- Backs the screws of a catapult hook inside a drone's fuselage box. Two per aircraft, 400 a year.
- Coordinates: y forward from the aircraft's rearmost point, z up from the wing's chord plane.
- It lies on the inner face of a 3 mm plywood rib. The hook is on the rib's outer face.
- Four M4 screws pass through at y 626 and 644, z −6 and 22.
- The floor panel's top is at z −15. The firewall's rear face is at y 653. The wing skin's inside slopes from z 41.6 at y 618 to z 33 at y 653.
- On the right-hand side a 0.15 kg battery, 2 mm off the rib, ends at y 617.5 and must not slide forward in a 10 g landing.
- The catapult pushes the hook forward with 250 N at z −54.
- Petrol vapour may reach it.

The push acts 62 mm below the middle of the four screws, so it turns the hook as well as moving it. The worst screw takes about 290 N. On the rib's 3 mm alone that is 290 / (3 × 4) = 24 MPa of bearing pressure. With 9 mm more it falls to 6 MPa, which leaves a reserve for jerks and repeated launches.

I therefore cut the doubler from 9 mm plywood, the same sheet as the firewall, and varnish it against petrol. A laser cuts outline and holes in one pass, with no tool to pay for.

It fills the corner between floor, firewall and skin, so it can be glued to its neighbours on its edges as well as to the rib. The top is cut straight, while the skin above it is arched and rises toward the aircraft's middle. The gap for glue is therefore 0.15 mm at the two ends on the rib's side, about 0.7 mm between them and up to about 1.6 mm at the inner face, so this edge is bedded in thickened epoxy. The rear edge at y 618 stops the battery after 0.5 mm. The screw holes are 4.5 mm.

The model, in FreeCAD:

```python
"""Rib doubler. Fills the corner of rib, floor and firewall, backs the hook's screws and stops the battery. Drawn flat: x is the aircraft's y, y is the aircraft's z, and the thickness runs along the program's z."""

import math
import FreeCAD as App
import Part
from FreeCAD import Vector

UPPER, LOWER = 1, -1
HALF_SPAN = 1000
ROOT_LE, ROOT_CHORD = 745, 720
TIP_LE, TIP_CHORD = 378, 215
TRAILING_EDGE = 3
SECTION = {  # Bezier points in chords; both faces run on flat to the trailing edge
    UPPER: [(0, 0), (0, 0.037), (0.12, 0.105), (0.35, 0.113), (0.6, 0.046), (0.8, 0.023)],
    LOWER: [(0, 0), (0, 0.04), (0.12, 0.044), (0.4, 0.055), (0.64, 0.045), (0.8, 0.025)],
}
FIREWALL_Y = 662
SKIN = 5
BOND = 0.15
PLY = 3
FIREWALL = 9
BAY_HALF = 98
DOUBLER_Y = 618
FRAME_Z = -18
HOOK_BOLTS = [(y, z) for y in (626, 644) for z in (-6, 22)]


def holes(d, *centres):
    return [Part.makeCylinder(d / 2, FIREWALL, Vector(y, z, 0)) for y, z in centres]


def chord(x):
    return ROOT_CHORD + (TIP_CHORD - ROOT_CHORD) * abs(x) / HALF_SPAN


def station(x, share):
    """Y of the point that lies this share of the chord behind the leading edge."""
    return ROOT_LE + (TIP_LE - ROOT_LE) * abs(x) / HALF_SPAN - share * chord(x)


def poles(x, side, depth=0):
    """(Y, Z) of one face's Bezier points and of its trailing edge, depth under the surface."""
    points = []
    for k, (share, high) in enumerate([*SECTION[side], (1, 0)]):
        y, z = station(x, share), high * chord(x) + (TRAILING_EDGE / 2 if k > 3 else 0) - depth
        if depth < 0 and k < 2:
            y, z = y - depth, z * k
        points.append((y, side * z))
    return points


def surface(x, y, side, depth=0):
    """Z of the upper or lower face."""
    *curve, tail = poles(x, side, depth)
    if y < curve[-1][0]:
        return tail[1] + (curve[-1][1] - tail[1]) * (y - tail[0]) / (curve[-1][0] - tail[0])
    low, high = 0, 1
    for _ in range(40):
        t = (low + high) / 2
        here = [sum(math.comb(5, k) * t**k * (1 - t) ** (5 - k) * p[i] for k, p in enumerate(curve)) for i in (0, 1)]
        low, high = (t, high) if here[0] > y else (low, t)
    return here[1]


ends = DOUBLER_Y, FIREWALL_Y - FIREWALL
points = [Vector(y, FRAME_Z + PLY, 0) for y in ends]
points += [Vector(y, surface(BAY_HALF, y, UPPER, SKIN + BOND), 0) for y in ends[::-1]]
doubler = Part.Face(Part.makePolygon(points + points[:1])).extrude(Vector(0, 0, FIREWALL))
doubler = doubler.cut(holes(4.5, *HOOK_BOLTS))

result = doubler
Part.show(result)
```
